Please design the right-hand side plate of a subsea manipulator's upper arm. Twelve a year.

The shoulder pin's centre is the datum, x along the arm, z up. The 32 mm shoulder pin is at 0. A 25 mm cylinder pin is at x = 580, z = 0. The elbow actuator is centred at x = 850, z = 0; its 110 mm flange lies against the plate's inner face, over a 0.5 mm shim, and has six M10 threads on an 80 mm circle, the first on the x axis, and pilot holes for two 10 mm dowels on the same circle, straight above and below. A box tube 40 mm high joins this plate to its partner from x = 130 to 700, centred on z = 60. The partner carries two hose clips on M6 screws, at x = 222, z = 5 and at x = 618, z = 12; both plates are drilled alike.

The plate takes half of everything: 20.3 kN at the cylinder pin and 700 N m from the elbow. The pair also bends under 1.5 kN m of payload at x = 580. It works in seawater, and arm weight costs payload.

Here the pin seats decide the thickness, not bending. At 20 mm the cylinder pin presses with 20,300 / (25 × 20) = 41 MPa. The section there is about 163 mm deep, so half of the payload's moment adds less than 10 MPa.

I cut the outline from 6061-T6 plate by laser and then mill it. It is a set of arcs round the fixings: 45 mm radius at the shoulder, 60 at the cylinder pin, 62 at the elbow. The upper edge runs at z = 88, above the tube, which leaves a ledge for its weld.

Since bending is light, four pockets 10 mm deep take weight out of the outer face between the fixings. The inner face stays flat for tube and flange.

The elbow's torque goes through the dowels: 700 N m over 80 mm is 8.75 kN each, or 44 MPa on the plate. Pin and dowel holes are drilled undersize and reamed late: the pin holes in line through both plates after the tube is welded, which pulls them out of line, and the dowel holes through plate and flange once the actuator is screwed on. Two M6 holes lie at x = 222 and 618, as in the partner; in this plate they stay free.

The part in build123d (millimetres):

```python
"""Right arm plate. Here y is the brief's z (up), and z runs outward from the plate's inner face."""

import math
from build123d import *

def ring_of(radius, count, start=0):
    """Points evenly spaced on a circle."""
    turns = [math.radians(start + 360 * k / count) for k in range(count)]
    return [(radius * math.cos(t), radius * math.sin(t)) for t in turns]


def spread(pattern, *sites):
    """A hole pattern repeated at each site (x, y) or (x, y, angle)."""
    points = []
    for x, y, *angle in sites:
        t = math.radians(sum(angle))
        points += [(x + u * math.cos(t) - v * math.sin(t), y + u * math.sin(t) + v * math.cos(t)) for u, v in pattern]
    return points


CENTRE = [(0, 0)]
CLEAR = {4: 4.5, 6: 6.6, 8: 9, 10: 11, 12: 13.5, 16: 17.5, 20: 22}
LINK_T = 20
RAM_PIN = 580
SHOULDER_PIN = 32
RAM_PIN_D = 25
UPPER_ARM = 850
ARM_SPINE = (130, 700)
ELBOW_HOLES = ring_of(40, 6)
ELBOW_DOWELS = ring_of(40, 2, 90)
ARM_CLIPS = [(222, 5), (618, 12)]


def disc(d, z0, z1, at=CENTRE, on=Plane.XY, mode=Mode.ADD):
    """Round bosses from z0 to z1 along the normal of a plane."""
    with BuildSketch(on.offset(z0)) as circles:
        with Locations(*at):
            Circle(d / 2)
    extrude(circles.sketch, z1 - z0, dir=on.z_dir, mode=mode)


def holes(d, z0, z1, at=CENTRE, on=Plane.XY):
    disc(d, z0, z1, at, on, Mode.SUBTRACT)


def contour(*nodes):
    """A face whose edge runs anticlockwise round circles (x, y, r) on their tangents; a negative r is a hollow."""
    runs = []
    for (x0, y0, r0), (x1, y1, r1) in zip(nodes, nodes[1:] + nodes[:1]):
        heading = math.atan2(y1 - y0, x1 - x0) - math.asin((r1 - r0) / math.hypot(x1 - x0, y1 - y0))
        out = Vector(math.sin(heading), -math.cos(heading))
        runs.append((Vector(x0, y0) + out * r0, Vector(x1, y1) + out * r1, r1))
    edges = []
    for (start, end, radius), (following, _, _) in zip(runs, runs[1:] + runs[:1]):
        edges.append(Edge.make_line(start, end))
        if radius:
            edges.append(Edge.make_tangent_arc(end, (end - start).normalized(), following))
    return Face(Wire(edges))


def plate(face, z0, z1, on=Plane.XY, mode=Mode.ADD):
    extrude(on.offset(z0) * face, z1 - z0, dir=on.z_dir, mode=mode)


def arm_plate():
    plate(contour((0, 0, 45), (200, -245, -200), (RAM_PIN, -15, 60), (UPPER_ARM, 0, 62), (ARM_SPINE[1], 48, 40), (ARM_SPINE[0], 48, 40)), 0, LINK_T)
    for x0, x1, low in ((95, 205, -18), (240, 360, -22), (395, 520, -32), (640, 760, -32)):
        plate(contour((x0, low, 10), (x1, low - 4, 10), (x1 - 12, 48, 10), (x0 + 12, 48, 10)), LINK_T / 2, LINK_T, mode=Mode.SUBTRACT)
    holes(SHOULDER_PIN, 0, LINK_T)
    holes(RAM_PIN_D, 0, LINK_T, [(RAM_PIN, 0)])
    holes(CLEAR[10], 0, LINK_T, spread(ELBOW_HOLES, (UPPER_ARM, 0)))
    holes(10, 0, LINK_T, spread(ELBOW_DOWELS, (UPPER_ARM, 0)))
    holes(6, 0, LINK_T, ARM_CLIPS)


with BuildPart() as side:
    arm_plate()

result = side.part
```
